A pneumatic swivel head needs 600 of these a year, to close the left end of its two cylinders and lead air across to them. Datum: the middle of the face on the housing; y to the rear, z up, t outward.
- Cylinders of 22 mm end at y = ±19, z = 0. Pistons may run 0.6 mm past the face. 8 bar.
- Air from a 5 mm mouth at y = −8.2, z = 13.5 goes to the rear cylinder. Air from a 3.2 mm hole at y = −2, z = −7 goes to the front one. A third mouth, 5 mm at y = 8.2, z = 13.5, is to be closed. Both 5 mm mouths have their rings in the housing.
- The housing has M4 threads at y = ±29, z = ±14.2, and a 4 mm dowel standing 5 mm out at y = 1.5.
- Keep below z = 18.5, and within t + z = 28.5, where a mounting plate passes. Keep above z = −19, where the head's carrier turns.
- Drillings: ten diameters at most.

The two air paths must cross inside a plate that the mounting plane keeps thin. At 9.5 mm thick, with its top at z = 18.2, the outer edge reaches t + z = 27.7.

I mill it from 6061-T6 flat bar and hard anodise it. A 4.2 mm drilling from the rear at z = 5.5 runs 40.5 mm, 9.6 diameters, and a drop from the top joins it to the upper mouth. A 3.3 mm drilling from the front at z = −7 serves the other path, so the two pass at different heights. Short 2.5 mm holes link them to the chambers, and plugs close the outer ends.

Each cylinder gets a 26 mm ring seat 1.15 mm deep, which squeezes a 1.5 mm cord by 23%. Inside it, a recess 1.6 mm deep from the face takes the piston's overrun. The corners are notched 4.5 mm deep to sink the screw heads, and leave 5 mm under them.

The part in build123d (millimetres):

```python
"""Left cover; x points into the housing, so t is -x."""

import math
from build123d import *

PITCH = {2: 0.4, 3: 0.5, 4: 0.7, 5: 0.8, 6: 1.0}
CLEARANCE = {2: 2.2, 3: 3.4, 4: 4.5, 6: 6.6}
DRILL_POINT = 118
LEAD_IN = 0.4
CORD = 1.5  # of all O-rings
SEAT_DEPTH = 1.15  # squeezes a face ring by 23%
PORT_RING_D = 3
PORT_SEAT_D = PORT_RING_D + 2 * CORD
DOWEL_D = 4
DOWEL_FREE = DOWEL_D + 0.02
DOWEL_FREE_DEPTH = 5.5
PLUG_THREAD = {3: 4.1, 4: 5.4, 5: 6.5}
HOUSING_HEIGHT = 37
HOUSING_CHAMFER = 3
HOUSING_DEPTH = 66
SIDE_Y = HOUSING_DEPTH / 2
TOP_Z = HOUSING_HEIGHT / 2
BORE_Y = 19
UPPER_PORT, LOWER_PORT = (-7.5, 12.5), (-2, -7)  # y and z where the two airways enter the left cover
COVER_DOWEL = (1.5, 0)  # off centre, so that no cover fits upside down
LEFT_THICK = 9.5
COVER_DROP = 0.3  # keeps the top under the limit of z = 18.5
COVER_RING_D = 23
COVER_SEAT_D = COVER_RING_D + 2 * CORD
PISTON_ROOM_D, PISTON_ROOM_DEPTH = 22.6, 1.6
LINK_D = 2.5  # from a cross drilling into a chamber
LEFT_SCREWS = [(y * 29, z * 14.2) for y in (-1, 1) for z in (-1, 1)]
NOTCH_Y, NOTCH_Z, NOTCH_R, NOTCH_DEPTH = 25, 10.3, 3.5, 4.5
LEFT_LOWER_X = -6.2  # the cross drilling from the front
LEFT_UPPER_X, LEFT_UPPER_Z = -5.8, 5.5  # the one from the rear
DOWN = (Align.CENTER, Align.CENTER, Align.MAX)


def on(normal, *points):
    """Places for holes in a face that looks along normal."""
    return Locations(*[Plane(Vector(p), z_dir=normal).location for p in points])


def point_length(d):
    return d / 2 / math.tan(math.radians(DRILL_POINT / 2))


def core(d):
    """Tap drill of a coarse thread."""
    return round(d - PITCH[d], 2)


def sink(d, depth):
    """A flat-bottomed round recess."""
    Cylinder(d / 2, depth, align=DOWN, mode=Mode.SUBTRACT)


def drill(d, depth):
    """A blind hole with the drill's point; depth is that of its full diameter."""
    sink(d, depth)
    with Locations((0, 0, -depth)):
        Cone(0, d / 2, point_length(d), align=DOWN, mode=Mode.SUBTRACT)


def tap(d, thread, depth=None):
    """A tapped blind hole, drilled two pitches deeper unless it goes on as an airway."""
    drill(core(d), depth or thread + 2 * PITCH[d])
    sink(d, thread)


def lead_in(d, width=LEAD_IN, length=None):
    Cone(d / 2, d / 2 + width, length or width, align=DOWN, mode=Mode.SUBTRACT)


def dowel_hole(d, depth):
    """Reamed to depth, drilled 0.6 deeper."""
    drill(DOWEL_D - 0.2, depth + 0.6)
    sink(d, depth)
    lead_in(d)


def bar_outline(drop=0):
    """Section of housing and covers, as y and z."""
    half = [(SIDE_Y - HOUSING_CHAMFER, -TOP_Z), (SIDE_Y, HOUSING_CHAMFER - TOP_Z), (SIDE_Y, TOP_Z - HOUSING_CHAMFER), (SIDE_Y - HOUSING_CHAMFER + drop, TOP_Z - drop)]
    return half + [(-y, z) for y, z in reversed(half)]


LEFT_DRILLINGS = [((LEFT_UPPER_X, SIDE_Y, LEFT_UPPER_Z), (0, 1, 0), 5, SIDE_Y - UPPER_PORT[0]),  # mouth, its normal, plug, depth
                  ((LEFT_UPPER_X, UPPER_PORT[0], TOP_Z - COVER_DROP), (0, 0, 1), 4, TOP_Z - COVER_DROP - LEFT_UPPER_Z - 0.5),
                  ((LEFT_LOWER_X, -SIDE_Y, LOWER_PORT[1]), (0, -1, 0), 4, SIDE_Y + LOWER_PORT[0] + 0.5)]
LEFT_LINKS = [UPPER_PORT, LOWER_PORT, (BORE_Y, LEFT_UPPER_Z), (-BORE_Y, LOWER_PORT[1])]


def cover_face(inward):
    """What both covers have on the housing's side: ring seats, room for the pistons' ends, dowel hole."""
    with on((inward, 0, 0), (0, -BORE_Y, 0), (0, BORE_Y, 0)):
        sink(COVER_SEAT_D, SEAT_DEPTH)
        sink(PISTON_ROOM_D, PISTON_ROOM_DEPTH)
    with on((inward, 0, 0), (0, *COVER_DOWEL)):
        dowel_hole(DOWEL_FREE, DOWEL_FREE_DEPTH)


with BuildPart() as cover:
    with BuildSketch(Plane.YZ):
        Polygon(*bar_outline(COVER_DROP), align=None)
    extrude(amount=-LEFT_THICK)
    with BuildSketch(Plane.YZ.offset(-LEFT_THICK)):
        with GridLocations(2 * (NOTCH_Y + TOP_Z / 2), 2 * (NOTCH_Z + TOP_Z / 2), 2, 2):
            RectangleRounded(TOP_Z, TOP_Z, NOTCH_R)
    extrude(amount=NOTCH_DEPTH, mode=Mode.SUBTRACT)
    cover_face(1)
    with on((1, 0, 0), (0, *LOWER_PORT)):
        sink(PORT_SEAT_D, SEAT_DEPTH)
    with on((1, 0, 0), *[(0, *p) for p in LEFT_SCREWS]):
        sink(CLEARANCE[4], LEFT_THICK)
    # the airways change sides here: the upper one to the rear chamber, the lower one to the front
    for mouth, normal, size, depth in LEFT_DRILLINGS:
        with on(normal, mouth):
            tap(size, PLUG_THREAD[size], depth)
    with on((1, 0, 0), *[(0, *p) for p in LEFT_LINKS]):
        drill(LINK_D, -LEFT_UPPER_X)

result = cover.part
```
